- Joins the wrist of a palletizing robot to the unit that turns its gripper; 300 kg hangs below.
- Datum: wrist axis, in the load's plane; x forward, z up, forearm on the -y side.
- Levelling reducer's output: face y -15, spigot Ø200, twelve M10 on Ø176, 45 kN each, peak 4.5 kNm.
- Its motor: face y 20, spigot Ø130, four M10 on Ø165, shaft seal Ø52.
- Turning reducer, vertical axis at x 300, from below: flange face z -195, spigot Ø204, 16 M8 on Ø224, peak 3 kNm.
- Its motor, upright, same flange: face z -78, 120 mm from that axis, at 82° from x.
- Its Ø196 gear wheel runs in oil at z -150 to -134; a Ø68 tube rises through the middle, seal Ø85.
- Conduit bracket: two M8, 40 apart, at x 226, y -120, z -138.
- An Ø8 dowel stands 10 mm out of each reducer's face: at x -72, z 0 on the levelling one, at x 412, y 0 on the turning one.
- Zeroing cartridges, M16 x 1: at x 158, y 2, z 42 from the forearm's side, and at x 416, y -4, z -86 from above. Earth screw M8 at x 266, y -100, z -86. Two oil plugs M18 x 1.5.
- Hosed down. 400 a year.

Two axes at right angles, two motors and an oil room have to meet in one light piece, so I cast it in A356 with cores and machine it from four sides.

A round housing, Ø268, stands on the vertical axis. Its chamber clears the gear wheel and leaves about 30 mm of wall for the M8 threads. A 26 mm roof carries the tube's seal. The turning motor closes the chamber itself, on an O-ring groove in its seat. A flat at y -120, with 16 mm of wall behind it, takes the bracket. Three of the reducer's M8 holes run on up through the roof as Ø6.8. Left open there, they would let hose water stand on their screws, so their upper ends are tapped M8 as well, 12 mm deep, and a set screw M8 x 10 in sealant shuts each.

A cheek runs from the housing to the wrist axis. Its web is 26 mm thick, with a pocket in its back to save weight and a deep rim left round it. Between reducer and motor the wall is 35 mm. The cheek's outer sides, 98 mm deep, and the pocket's walls, 72 mm deep, would tear the sand if they stood square, so they lean by 1°. That takes 1.7 mm off each side at the cheek's back, and 1.3 mm off the pocket all round at its floor.

The twelve screws hold 12 x 45 kN x 0.12 x 0.088 m = 5.7 kNm by friction, against 4.5. The motor's face is cut wide enough for Ø18 hardened washers under their heads.

CAD program (CadQuery, mm):

```python
"""Swing frame. A5 is the wrist axis, A6 the vertical axis of the turning reducer."""

import math
import cadquery as cq

FLANGE_OUT = 300
PITCH = {3: 0.5, 4: 0.7, 5: 0.8, 6: 1, 8: 1.25, 10: 1.5, 12: 1.75, 16: 2, 24: 3}
TAP_DRILL = {3: 2.5, 4: 3.3, 5: 4.2, 6: 5, 8: 6.8, 10: 8.5, 12: 10.2, 16: 14}
CLEARANCE = {3: 3.4, 5: 5.5, 6: 6.6, 8: 9, 10: 11, 12: 13.5, 16: 17.5, 24: 26}
TOOLING = 8.5  # holes by which the castings are screwed to their fixtures
LEAD_IN = 1
STOCK = 3  # on the machined faces of castings
DRAFT = 1
SLOPE = math.tan(math.radians(DRAFT))
WRIST_GEAR = dict(carrier=100, recess=5, carrier_bolts=(10, 88, [side + a for side in range(0, 360, 90) for a in (-16, 0, 16)]))
FLANGE_GEAR = dict(pilot=102, flange_z=(-11, 38), dowel=0, case_bolts=(8, 112, [22.5 * k + 11.25 for k in range(16)]))
DOWEL, DOWEL_SEAT = (8, 20), 10  # ISO 2338; one clocks each case and each carrier
DOWEL_SLOT, DOWEL_SLOT_DEPTH = (9, 8.04), DOWEL[1] - DOWEL_SEAT + 3  # length, width; it points at the axis, so that the spigot alone centres
GROOVES = {2: (2.8, 1.5), 3: (4.1, 2.3)}  # ISO 3601-2, by the O-ring's cord: width, depth
A6_MODULE, A6_PINION_TEETH, A6_WHEEL_TEETH = 2, 24, 96
A6_CENTRES = A6_MODULE * (A6_PINION_TEETH + A6_WHEEL_TEETH) / 2
SMALL_MOTOR = dict(spigot=65, bolt=10, bolt_circle=82.5, seat=103, seal=(26, 7), wall=35)
SPIGOT_DEPTH = 5
A5_SEAT = 15
WRIST_RADIUS, WRIST_TOP, WRIST_BOTTOM, WRIST_FLAT = 134, -86, -195, 120
A6_SEAT, A6_MOTOR_SEAT, A6_MOTOR_ANGLE, CHAMBER_TOP = -233, -78, 82, -112
SWING_DISC, SWING_BACK, SWING_WEB = 135, 78, 6
GAUGE_POST, GAUGE_POST_TOP = (156, 36), 60
TUBE_RADIUS = 34


def pos(x, y, z=0):
    return cq.Location(cq.Vector(x, y, z))


SIDE = cq.Location((0, 0, 0), (1, 0, 0), 90)  # z toward -y, y up
FLIP = cq.Location((0, 0, 0), (1, 0, 0), 180)
FLANGE_AXIS = pos(FLANGE_OUT, 0)


def polar(radius, angle):
    return radius * math.cos(math.radians(angle)), radius * math.sin(math.radians(angle))


def bolt_ring(bolts, frame):
    return [frame * pos(*polar(bolts[1], angle)) for angle in bolts[2]]


def motor_bolts(motor):
    return motor["bolt"], motor["bolt_circle"], range(45, 360, 90)


def eased(before, corner, after):
    """Start, middle and end of a corner's radius, for an arc or for two chamfers in its place."""
    tip = cq.Vector(*corner[:2])
    ways = [(cq.Vector(*other[:2]) - tip).normalized() for other in (before, after)]
    half = ways[0].getAngle(ways[1]) / 2
    first, last = (tip + way * (corner[2] / math.tan(half)) for way in ways)
    middle = tip + (ways[0] + ways[1]).normalized() * (corner[2] * (1 / math.sin(half) - 1))
    return [(point.x, point.y) for point in (first, middle, last)]


def neighbours(corners):
    return zip(corners[-1:] + corners[:-1], corners, corners[1:] + corners[:1])


def outline(work, *corners):
    """A closed wire on the workplane from corners (x, y) or (x, y, radius)."""
    for k, (before, corner, after) in enumerate(neighbours(corners)):
        first, *arc = eased(before, corner, after) if len(corner) == 3 else [corner]
        work = work.lineTo(*first) if k else work.moveTo(*first)
        if arc:
            work = work.threePointArc(*arc)
    return work.close()


def spin(corners, frame=cq.Location()):
    """Revolves corners (r, z) about the frame's z; small radii on large rings are chamfered"""
    points = []
    for before, corner, after in neighbours(corners):
        points += eased(before, corner, after) if len(corner) == 3 and corner[2] < corner[0] / 12 else [corner]
    return outline(cq.Workplane("XZ"), *points).revolve(360, (0, 0, 0), (0, 1, 0)).val().moved(frame)


class Holes:
    def __init__(self, places, drill, depth, thread=0, length=0):
        self.places = places  # a place's -z points into the work
        self.drill = drill
        self.depth = depth
        self.thread = thread
        self.length = length


class Seat:
    """A ring cut down to the frame's XY."""

    def __init__(self, frame, outer, inner, height, fit=False):
        self.frame = frame
        self.outer = outer
        self.inner = inner
        self.height = height
        self.fit = fit  # its wall is a pilot


def tapped(places, size, length, pitch=None, depth=None):
    drill = size - pitch if pitch else TAP_DRILL[size]
    pitch = pitch or PITCH[size]
    return Holes(places, drill, depth or length + 2 * pitch, size, length)


def clear(places, size, depth):
    return Holes(places, CLEARANCE[size], depth)


def face_groove(face, bore, cord):
    """For an O-ring, in the XY of a place whose z points out of the work."""
    width, depth = GROOVES[cord]
    return Seat(face * pos(0, 0, -depth), bore / 2 + width - 0.4, bore / 2 - 0.4, depth)


def case_dowel(gear):
    return cq.Location((0, 0, 0), (0, 0, 1), gear["dowel"]) * pos(gear["case_bolts"][1], 0, gear["flange_z"][1])


def carrier_dowel(gear):
    """In line with one of the carrier's posts, behind which the anvil stands while it is pressed in"""
    return FLIP * pos(-0.72 * gear["carrier"], 0)


def dowel_slots(body, *pins):
    """Cuts the slots for pins that stand out along the z of their places; x is radial."""
    slot = cq.Workplane().slot2D(*DOWEL_SLOT).extrude(DOWEL_SLOT_DEPTH).val()
    for pin in pins:
        body = body.cut(slot.moved(pin))
    return body


def drill(body, *groups):
    for holes in groups:
        steps = [(holes.thread / 2, 1), (holes.thread / 2, -holes.length), (holes.drill / 2, -holes.length)] if holes.thread else [(holes.drill / 2, 1)]
        bit = spin([(0, 1), *steps, (holes.drill / 2, -holes.depth), (0, -holes.depth - 0.3 * holes.drill)])
        body = body.cut(cq.Workplane().newObject([bit.moved(place) for place in holes.places]))
    return body


def machine(body, *seats):
    """Cuts faces, pilots with their lead-in, and spot faces."""
    for seat in seats:
        top = [(seat.outer, seat.height - LEAD_IN), (seat.outer + LEAD_IN, seat.height)] if seat.fit else [(seat.outer, seat.height)]
        body = body.cut(spin([(seat.inner, 0), (seat.outer, 0), *top, (seat.inner, seat.height)], seat.frame))
    return body


def motor_seats(motor, frame, seal=True):
    """Flange face, spigot and shaft seal's bore for a motor that stands on the frame's XY."""
    seats = [Seat(frame, motor["seat"], 0, STOCK + 1), Seat(frame * pos(0, 0, -SPIGOT_DEPTH), motor["spigot"], 0, SPIGOT_DEPTH, True)]
    if seal:
        radius, width = motor["seal"]
        seats.append(Seat(frame * pos(0, 0, -SPIGOT_DEPTH - width - 4), radius, 0, width + 4, True))
    return seats


A5_GEAR = SIDE * pos(0, 0, A5_SEAT)
A5_MOTOR = A5_GEAR * pos(0, 0, -SMALL_MOTOR["wall"]) * FLIP
A5_CARRIER_SCREWS = bolt_ring(WRIST_GEAR["carrier_bolts"], A5_MOTOR)
A6_GEAR = FLANGE_AXIS * pos(0, 0, A6_SEAT)
A6_MOTOR = FLANGE_AXIS * pos(*polar(A6_CENTRES, A6_MOTOR_ANGLE), A6_MOTOR_SEAT)
A6_MOTOR_SCREWS = bolt_ring(motor_bolts(SMALL_MOTOR), A6_MOTOR)
A6_OPEN_HOLES = tapped(A6_MOTOR_SCREWS[:2], 10, 21, depth=48)  # they break out under the pad
A6_MOTOR_O_RING = (138, 2)  # the motor closes the oil chamber
A6_MOTOR_GROOVE = face_groove(A6_MOTOR, *A6_MOTOR_O_RING)
WRIST_BRACKET = pos(226, -WRIST_FLAT, -138) * SIDE
WRIST_BRACKET_SCREWS = [pos(0, y) for y in (-20, 20)]
A6_PLUGS = [pos(292, -WRIST_FLAT, -152) * SIDE, FLANGE_AXIS * pos(*polar(74, -40), WRIST_TOP)]
A5_CARTRIDGE = pos(158, 2, 42) * SIDE
A6_CARTRIDGE = FLANGE_AXIS * pos(*polar(116, -2), WRIST_TOP)
WRIST_EARTH = pos(266, -100, WRIST_TOP)
TUBE_SEAL = (42.5, 8)
A6_CASE_SCREWS = bolt_ring(FLANGE_GEAR["case_bolts"], FLANGE_AXIS * pos(0, 0, WRIST_BOTTOM) * FLIP)
A6_DEEP_HOLES = tapped([A6_CASE_SCREWS[k] for k in (1, 3, 6)], 8, 20, depth=57)
A6_VENTS = tapped([place * pos(0, 0, WRIST_BOTTOM - WRIST_TOP) * FLIP for place in A6_DEEP_HOLES.places], 8, 12, depth=57)  # they meet them from above; a set screw in sealant shuts each
SWING_TOOLING = Holes([pos(x, -A5_SEAT - WRIST_GEAR["recess"], z) * SIDE for x, z in ((150, -50), (140, -130), (80, -118))], TOOLING, 28)
SWING_HORN_TOOLING = Holes([pos(-38, 16, -168) * SIDE], TOOLING, 36)
SWING_BLOCK_TOOLING = Holes([pos(209, -110, z) * turn for z, turn in ((WRIST_TOP - 2, cq.Location()), (WRIST_BOTTOM + 8, FLIP))], TAP_DRILL[8], 51)
SWING_SEATS = dict(
    under=[Seat(FLANGE_AXIS * pos(0, 0, WRIST_BOTTOM) * FLIP, WRIST_RADIUS + 2, FLANGE_GEAR["pilot"] - 8, STOCK + 1),
           Seat(FLANGE_AXIS * pos(0, 0, WRIST_BOTTOM + 12) * FLIP, FLANGE_GEAR["pilot"], FLANGE_GEAR["pilot"] - 16, 12, True)],
    top=[*motor_seats(SMALL_MOTOR, A6_MOTOR, seal=False), Seat(FLANGE_AXIS * pos(0, 0, WRIST_TOP - TUBE_SEAL[1] - 2), TUBE_SEAL[0], 0, TUBE_SEAL[1] + 12)],
    near=[Seat(A5_GEAR, WRIST_GEAR["carrier"], 0, WRIST_GEAR["recess"], True)],
    far=motor_seats(SMALL_MOTOR, A5_MOTOR))
SWING_DOWELS = (A5_GEAR * carrier_dowel(WRIST_GEAR), A6_GEAR * case_dowel(FLANGE_GEAR))
SWING_HOLES = [clear(A5_CARRIER_SCREWS, 10, 38), tapped(bolt_ring(motor_bolts(SMALL_MOTOR), A5_MOTOR), 10, 21), tapped(A6_MOTOR_SCREWS[2:], 10, 21), A6_OPEN_HOLES,
               tapped([place for k, place in enumerate(A6_CASE_SCREWS) if k not in (1, 3, 6)], 8, 20), A6_DEEP_HOLES, A6_VENTS, SWING_TOOLING, SWING_HORN_TOOLING, SWING_BLOCK_TOOLING,
               tapped(A6_PLUGS, 18, 12, 1.5, 32), tapped([A5_CARTRIDGE, A6_CARTRIDGE], 16, 14, 1),
               tapped([WRIST_BRACKET * place for place in WRIST_BRACKET_SCREWS] + [WRIST_EARTH], 8, 16), tapped([pos(266, -WRIST_FLAT, z) * SIDE for z in (-116, -166)], 6, 10)]


def swing_frame_skin():
    # in the cheek's back; z runs from its mouth into the work
    pocket = (
        outline(cq.Workplane(), (-10, -118), (172, -172, 8), (188, -58, 20), (94, 62))
        .extrude(SWING_BACK + 2 - SWING_WEB, taper=DRAFT)
        .cut(spin([(0, -5), (124, -5), (125.5, 80), (0, 80)]))
    )

    # the cheek from A5 to the housing, with its stop horn, which also takes a fixture's screw, and the zeroing gauge's post; the buffers that the horn meets aren't drawn
    # its sides lean in toward its back, whose edge has two chamfers in place of a radius
    near, layers = -A5_SEAT - WRIST_GEAR["recess"], []
    for y, chamfered in ((near, 0), (SWING_BACK - 10, 0), (SWING_BACK - 3, 3), (SWING_BACK, 10)):
        inset = chamfered + SLOPE * (y - near)
        disc = SWING_DISC - inset
        layer = (
            cq.Workplane("XZ", origin=(0, y, 0))
            .moveTo(*polar(disc, 48))
            .threePointArc(polar(disc, 150), polar(disc, 252))
            .lineTo(165 + 0.15 * inset, WRIST_BOTTOM + 4 + inset)
            .lineTo(250, WRIST_BOTTOM + 4 + inset)
            .lineTo(250, WRIST_TOP - 4 - 1.55 * inset)
            .close()
        )
        layers.append(layer.val())
    skin = cq.Workplane(obj=cq.Solid.makeLoft(layers, True))
    skin = skin.cut(pocket.val().moved(pos(0, SWING_BACK + 2, 0) * SIDE))
    skin = skin.cut(spin([(0, -4), (107, -4, 10), (109, 80), (0, 80)], A6_MOTOR))  # room for the A6 motor, with a fillet at the foot of the cheek's flange
    horn = outline(cq.Workplane("XZ", origin=(0, 50, 0)), (-56, -116), (-52, -190, 8), (50, -158), (50, -146), (-20, -126)).extrude(34)
    skin = skin.union(horn)
    skin = skin.union(spin([(0, 0), (22, 0), (22, GAUGE_POST_TOP, 6), (0, GAUGE_POST_TOP)], pos(*GAUGE_POST)))
    skin = skin.union(spin([(0, WRIST_BOTTOM - STOCK), (WRIST_RADIUS + 1, WRIST_BOTTOM - STOCK), (WRIST_RADIUS - 1, WRIST_TOP, 5), (0, WRIST_TOP)], FLANGE_AXIS))
    block = outline(
        cq.Workplane(origin=(0, 0, WRIST_BOTTOM + 8)),
        (204, -WRIST_FLAT - 4, 6), (300, -WRIST_FLAT - 4), (300, -10), (172, -10), (188, -72, 40),
    ).extrude(WRIST_TOP - 2 - WRIST_BOTTOM - 8)
    skin = skin.union(block)
    # the flat for bracket and plug
    flat = cq.Workplane(origin=(FLANGE_OUT, -WRIST_FLAT - 40, WRIST_BOTTOM + 14)).box(260, 40, 140, centered=(True, False, False))
    skin = skin.cut(flat)
    pads = []
    for height, side, corner in ((STOCK, 156, 24), (-14, 158, 25), (-70, 104, 44), (-102, 90, 42)):
        half = side / 2
        pad = outline(cq.Workplane(origin=(0, 0, height)), (-half, -half, corner), (half, -half, corner), (half, half, corner), (-half, half, corner))
        pads.append(pad.val().moved(A6_MOTOR))
    skin = skin.union(cq.Workplane(obj=cq.Solid.makeLoft(pads, True)))
    return skin.union(spin([(0, -26), (18, -26), (15, 0, 2), (0, 0)], A5_CARTRIDGE))


def swing_frame_rooms():
    """The A6 gear chamber, and the seats of the A5 gear and its motor."""
    pilot = FLANGE_GEAR["pilot"] - STOCK
    carrier = WRIST_GEAR["carrier"] - STOCK
    chamber = spin([(0, WRIST_BOTTOM - 30), (pilot, WRIST_BOTTOM - 30), (pilot, WRIST_BOTTOM + 8), (pilot + 5, WRIST_BOTTOM + 14), (pilot + 5, CHAMBER_TOP, 6),
                    (TUBE_RADIUS + 3, CHAMBER_TOP), (TUBE_RADIUS + 3, WRIST_TOP + 25), (0, WRIST_TOP + 25)], FLANGE_AXIS)
    return (
        cq.Workplane(obj=chamber)
        .union(spin([(0, -84), (32, -84, 6), (44, -30, 10), (44, 25), (0, 25)], A6_MOTOR))
        .union(spin([(0, -50), (22, -50), (22, STOCK), (carrier - 1, STOCK), (carrier, 25), (0, 25)], A5_GEAR))
        .union(spin([(0, STOCK), (106, STOCK, 3), (112, 80), (0, 80)], A5_MOTOR))
    )


frame = swing_frame_skin().cut(swing_frame_rooms())
frame = machine(frame, *(seat for seats in SWING_SEATS.values() for seat in seats), A6_MOTOR_GROOVE)
frame = dowel_slots(frame, *SWING_DOWELS)
frame = drill(frame, *SWING_HOLES)

result = frame
```
